Needed: the small gear on the motor of a toy quadcopter's rotor, 400,000 a year. Heights are from the motor's upper face, on the motor's axis.

The motor's shaft is 1 mm, stands 3.2 mm proud and has a straight knurl of 1.09 mm from 1.1 to 2.9 mm. The mating wheel is acetal: 36 teeth, module 0.3, 20°, no profile shift, thinned by 0.09 mm. It stands 6.855 mm away, from 1.2 to 3.4 mm height, and must turn four times slower. The motor enters its seat from below with the gear already on it, through a hole 4.2 mm across. The wheel is dropped in afterwards from above and has to find the mesh by itself.

Torque reaches 0.95 mN m and speed about 36,000 rpm, without grease. The gear must not creep along the shaft, and its height must come right without measuring.

Four to one against 36 teeth gives 9. So few teeth would be badly undercut, so I shift the profile by +0.35, which thickens their roots and suits the 6.855 mm centres. The tip diameter is 3.5 mm and passes the 4.2 mm hole.

I mould it in PA6. It is tough enough to be pressed on a knurl, and nylon against acetal wears less than acetal on itself.

The bore is 0.99 mm, so the 1.09 mm knurl bites. About 0.5 mm of wall is left under the tooth roots to hold the grip. The bore is blind and 2.5 mm deep. The shaft is pressed to its floor, which sets the height at 0.7 mm above the motor with no gauge. A lead-in at the mouth starts the shaft straight.

The teeth are 3.1 mm long and overlap the wheel by at least 0.4 mm at each end while it lies on its bush. Their upper ends are chamfered, so the wheel slides into mesh as it is dropped in.

CAD program (FreeCAD, mm):

```python
"""Pinion, about the motor's axis. The motor's upper face, where the brief's heights start, is at z = CUP_Z = 22.8."""

import math
import FreeCAD as App
import Part
from FreeCAD import Vector

LEAD_IN = 0.3
MODULE = 0.3
PRESSURE_ANGLE = 20
PINION_TEETH = 9
SHIFT = 0.35
ADDENDUM = 1
DEDENDUM = 1.35
TOOTH_ROUND = 0.45
PINION_Z, PINION_W, PINION_BORE = 23.5, 3.1, 0.99
MOTOR_SHAFT_L = 3.2
CUP_Z = 22.8


def polar(radius, angle, z):
    return Vector(radius * math.cos(math.radians(angle)), radius * math.sin(math.radians(angle)), z)


def teeth(count, shift, z):
    """An involute spur gear's outline with round roots, and a tooth on +x."""
    alpha = math.radians(PRESSURE_ANGLE)
    pitch_r = MODULE * count / 2
    base_r, tip_r, root_r = pitch_r * math.cos(alpha), pitch_r + MODULE * (ADDENDUM + shift), pitch_r - MODULE * (DEDENDUM - shift)
    thickness = MODULE * (math.pi / 2 + 2 * shift * math.tan(alpha))

    def half_angle(radius):
        slope = math.acos(min(base_r / radius, 1))
        return math.degrees(thickness / (2 * pitch_r) + math.tan(alpha) - alpha - math.tan(slope) + slope)

    round_r = root_r + MODULE * TOOTH_ROUND
    foot_r, step = max(base_r, round_r), 360 / count
    flank = (foot_r, (foot_r + tip_r) / 2, tip_r)
    edges = []
    for k in range(count):
        for side in (-1, 1):
            side_edges = []
            if foot_r > round_r:
                side_edges.append(Part.LineSegment(*(polar(r, k * step + side * half_angle(r), z) for r in (round_r, foot_r))).toShape())
            side_edges.append(Part.Arc(*(polar(r, k * step + side * half_angle(r), z) for r in flank)).toShape())
            # up one side of the tooth, over its tip and down the other side
            if side < 0:
                edges += side_edges
                edges.append(Part.LineSegment(polar(tip_r, k * step - half_angle(tip_r), z), polar(tip_r, k * step + half_angle(tip_r), z)).toShape())
            else:
                edges += side_edges[::-1]
        edges.append(Part.Arc(polar(round_r, k * step + half_angle(round_r), z), polar(root_r, (k + 0.5) * step, z), polar(round_r, (k + 1) * step - half_angle(round_r), z)).toShape())
    return Part.Face(Part.Wire(edges))


def make_pinion():
    floor, bore_r = CUP_Z + MOTOR_SHAFT_L, PINION_BORE / 2
    nose_r = MODULE * (PINION_TEETH / 2 + SHIFT - DEDENDUM + TOOTH_ROUND / 2)
    axis = Vector(0, 0, 1)
    pinion = teeth(PINION_TEETH, SHIFT, PINION_Z).extrude(Vector(0, 0, PINION_W))
    # the teeth are chamfered to lead the wheel into mesh, and the motor's shaft is pressed to the floor of a blind bore
    nose = Part.makeCone(nose_r + 2 * PINION_W, nose_r, PINION_W, Vector(0, 0, PINION_Z))
    nose.rotate(Vector(0, 0, 0), axis, 180 / PINION_TEETH)  # the cone's seam lies in a gap between teeth
    pinion = pinion.common(nose)
    pinion = pinion.cut(Part.makeCone(bore_r + LEAD_IN / 2, bore_r, LEAD_IN, Vector(0, 0, PINION_Z)))
    return pinion.cut(Part.makeCylinder(bore_r, floor - PINION_Z - LEAD_IN, Vector(0, 0, PINION_Z + LEAD_IN)))


result = make_pinion()
Part.show(result)
```
